Joins a ball nut to the slide that it pushes. Origin: joint face to the saddle above, under the pivot; X along the screw, away from the motor.
- Carriage below: top at Z−5, 20 wide, M3 threads 3 deep on 16×15; must be squared to the bracket.
- Ball nut: axis Y−27.5, Z−1.5; flange seat X3, facing +X. Body 11; flange 23, 15 across flats (vertical); M3 at ±7.36 across, ±4.25 up. It must find the screw's axis freely.
- Saddle: 2.5 mm dowels at (0,0), (0,−13.5); M2 at (±7.75,−13.5), (−7.75,13.5).
- Fixed 4 mm stop pins at (±23,−14), up to Z−3.5. Soft plugs, 6×6, meet them after 6 mm of travel, metal after 7.5.
- Sensor flag: M2 at (−12.5,−3), (−12.5,2.5).
- A neighbour's buffer may strike a face at Y11, around X12.5.
- Base top: Z−14. Thrust 170 N.
- 600 yearly.

The nut's axis has to run parallel to the carriage, so both seats belong in one piece. I mill it from 6061. The bore is loose, so the nut's face alone sets the axis: I cut that face with the piece located on its finished carriage seat and shoulder, so that it is square to both.

A 5 mm plate lies on the carriage. Its M3 heads sink 3.5 mm, below the joint face. Beside the carriage an 8 mm thick skirt hangs down: its inner side, at Y −10, is the shoulder that squares the carriage, and its ends take the plugs. The skirt is 27 long, which leaves 7.5 to each pin. Pockets 4.5 deep let the plugs stand out 1.5, so they touch at 6.

The nut's head is a block 12 long and 21 wide. Its bore is 11.4, so the nut can settle 0.2 mm any way before its screws are tightened. The skirt is hollowed for the round flange. A nose reaching X 19.5 gives the neighbour's buffer its face.

The model, in CadQuery:

```python
"""Nut bracket. Origin under the pivot, in the slide plate's top."""

import math
import cadquery as cq

PIVOT_X, PIVOT_Y = 13, -25.5  # this part's origin; PIVOT, AXIS_Y, STOP_Y and NUT_X count from the stage's centre, AXIS_Z and SADDLE_Z from the base's underside
AXIS_Y, AXIS_Z = -53, 20.5  # the ball screw's axis
STROKE = 6
OVERRUN = 7.5
LEAD_IN = 0.3  # chamfer of bores and spigots
PRESS = 0.02  # interference of dowels and posts
PITCH = {1.6: 0.35, 2: 0.4, 2.5: 0.45, 3: 0.5, 4: 0.7}
CLEAR = {2: 2.4, 2.5: 2.9, 3: 3.4, 4: 4.5}
BASE_T = 8
STOP_D = 4
STOP_PITCH, STOP_Y = 46, -39.5
HEAVY = dict(screw=3, height=10, width=20, along=16, across=15)
DRIVEN_SEAT = 1  # depth of a driven rail's seat, whose outer flank is the datum
DRIVEN_RAIL_Z = BASE_T - DRIVEN_SEAT
SADDLE_Z = 22  # the slide plate's top
SLIDE_W, SLIDE_INNER = 31, 11  # the inner side is cut back for the next module to pass, but for one ear
EAR_L = 4.5
JOINT_ALONG, JOINT_ACROSS, JOINT_THREAD = 15.5, 27, 4.3  # three screws between slide plate and cross saddle
JOINT_DOWEL_D = 2.5
JOINT_DOWEL_IN = 3.7
DRIVEN_T, DRIVEN_SINK, DRIVEN_COUNTERBORE = SADDLE_Z - DRIVEN_RAIL_Z - HEAVY["height"], 3.5, 5.8
NOSE_X, NOSE_Y = 19.5, -1  # a neighbour's buffer meets the nose
TAIL_X, TAIL_YS, TAIL_R = -14.75, (-6, 9), 3.2  # carries the flag
SKIRT_L, SKIRT_Y, SKIRT_H = STOP_PITCH - STOP_D - 2 * OVERRUN, -18, 13
BUFFER_D, BUFFER_L, BUFFER_Y, BUFFER_Z = 6, 6, STOP_Y - PIVOT_Y, -9.3  # in line with the stop pins
BUFFER_SEAT = BUFFER_L - (OVERRUN - STROKE)
BUFFER_GRIP = 0.1  # the pockets are this much under the buffers' size
SADDLE_L = 20
NUT_X = 16  # the flange's seat
NUT_D = 11
FLANGE_D = 23
FLANGE_FLATS = 15
NUT_PCD = 17
NUT_HOLES = [(sy * NUT_PCD / 2 * math.cos(math.radians(30)), sz * NUT_PCD / 2 * math.sin(math.radians(30))) for sy in (-1, 1) for sz in (-1, 1)]
BLOCK_L, BLOCK_W, BLOCK_THREAD = 12, 21, 7.5  # the nut bracket's head
NUT_BORE = NUT_D + 0.4  # the nut finds the screw's axis before its flange is tightened
FLANGE_ROOM = FLANGE_D + 0.8  # hollow in the skirt
BLEND_R = 3.5
FLAG_X = -12.5
FLAG_SCREW_YS = (-3, 2.5)


def row(pitch, count):
    return [(k - (count - 1) / 2) * pitch for k in range(count)]


def rounded(corners, height):
    """A plate below z = 0 from corners (x, y) or (x, y, radius)."""
    plate = cq.Workplane("XY", origin=(0, 0, -height)).polyline([c[:2] for c in corners]).close().extrude(height)
    for c in corners:
        if len(c) > 2:
            plate = plate.edges(cq.selectors.NearestToPointSelector((c[0], c[1], -height / 2))).fillet(c[2])
    return plate


def blind_thread(body, points, d, depth):
    """Tapped holes, with their cores drilled two pitches deeper."""
    return body.pushPoints(points).hole(d, depth).pushPoints(points).hole(d - PITCH[d], depth + 2 * PITCH[d])


def seat(body, point, d, depth=None):
    """A bore with its lead-in."""
    return body.pushPoints([point]).cskHole(d, d + 2 * LEAD_IN, 90, depth)


JOINT_SCREWS = [(x, -JOINT_ACROSS / 2) for x in row(JOINT_ALONG, 2)] + [(-JOINT_ALONG / 2, JOINT_ACROSS / 2)]
JOINT_DOWELS = [(0, 0), (0, -JOINT_ACROSS / 2)]


def ear(inner):
    """Corners of the ear for the saddle's inner screw, from an inner edge toward the motor."""
    tip = EAR_L - SADDLE_L / 2
    return [(tip + SLIDE_W / 2 - inner, inner, BLEND_R), (tip, SLIDE_W / 2), (-SADDLE_L / 2, SLIDE_W / 2)]


def slide_plate_features(body, guide, counterbore, sink):
    """Screws for the lower carriage, dowels and threads for the cross saddle."""
    body = (
        body.copyWorkplane(cq.Workplane("XY"))
        .rarray(guide["along"], guide["across"], 2, 2)
        .cboreHole(CLEAR[guide["screw"]], counterbore, sink)
    )
    body = blind_thread(body, JOINT_SCREWS[:2], 2, JOINT_THREAD)
    body = body.pushPoints(JOINT_SCREWS[2:]).hole(2)
    body = seat(body, JOINT_DOWELS[0], JOINT_DOWEL_D - PRESS)
    return seat(body, JOINT_DOWELS[1], JOINT_DOWEL_D - PRESS, JOINT_DOWEL_IN)


NUT_SEAT = (NUT_X - PIVOT_X, AXIS_Y - PIVOT_Y, AXIS_Z - SADDLE_Z)
BLOCK_BACK = NUT_SEAT[0] - BLOCK_L
BLOCK_BOTTOM, BLOCK_TOP = NUT_SEAT[2] - FLANGE_FLATS / 2, NUT_SEAT[2] + FLANGE_FLATS / 2
NUT_BRACKET_OUTLINE = [
    (BLOCK_BACK, NUT_SEAT[1] - BLOCK_W / 2), (NUT_SEAT[0], NUT_SEAT[1] - BLOCK_W / 2), (NUT_SEAT[0], SKIRT_Y), (SKIRT_L / 2, SKIRT_Y),
    (SKIRT_L / 2, NOSE_Y - NOSE_X + SKIRT_L / 2, BLEND_R), (NOSE_X, NOSE_Y), (NOSE_X, SLIDE_INNER), *ear(SLIDE_INNER), (-SADDLE_L / 2, TAIL_YS[1], TAIL_R),
    (TAIL_X, TAIL_YS[1]), (TAIL_X, TAIL_YS[0]), (-SKIRT_L / 2, TAIL_YS[0] - 2, BLEND_R), (-SKIRT_L / 2, SKIRT_Y), (BLOCK_BACK, SKIRT_Y, BLEND_R),
]
FLAG_SCREWS = [(FLAG_X, y) for y in FLAG_SCREW_YS]

# the head stands above the plate
head = cq.Workplane("XY", origin=(BLOCK_BACK, NUT_SEAT[1], 0)).box(BLOCK_L, BLOCK_W, BLOCK_TOP, centered=(False, True, False))
# seat and datum shoulder of the carriage
carriage = cq.Workplane("XY", origin=(0, -HEAVY["width"] / 2, -DRIVEN_T - SKIRT_H)).box(2 * NOSE_X, SLIDE_W, SKIRT_H, centered=(True, False, False))
# the head's underside
underside = cq.Workplane("XY", origin=(0, SKIRT_Y - SLIDE_W, BLOCK_BOTTOM - SKIRT_H)).box(2 * NOSE_X, SLIDE_W, SKIRT_H, centered=(True, False, False))

bracket = rounded(NUT_BRACKET_OUTLINE, SKIRT_H).union(head).cut(carriage).cut(underside)
bracket = slide_plate_features(bracket, HEAVY, DRIVEN_COUNTERBORE, DRIVEN_SINK)

# seat of the ball nut
bracket = bracket.cut(cq.Workplane("YZ", origin=NUT_SEAT).circle(FLANGE_ROOM / 2).extrude(SKIRT_L))
bracket = bracket.copyWorkplane(cq.Workplane("YZ", origin=NUT_SEAT))
bracket = seat(bracket, (0, 0), NUT_BORE, BLOCK_L + 1)
bracket = blind_thread(bracket, NUT_HOLES, 3, BLOCK_THREAD)

for x in row(SKIRT_L, 2):
    pocket = cq.Workplane("YZ", origin=(x, BUFFER_Y, BUFFER_Z)).circle((BUFFER_D - BUFFER_GRIP) / 2).extrude(math.copysign(BUFFER_SEAT, -x))
    bracket = bracket.cut(pocket)

bracket = bracket.copyWorkplane(cq.Workplane("XY")).pushPoints(FLAG_SCREWS).hole(2)

result = bracket
```
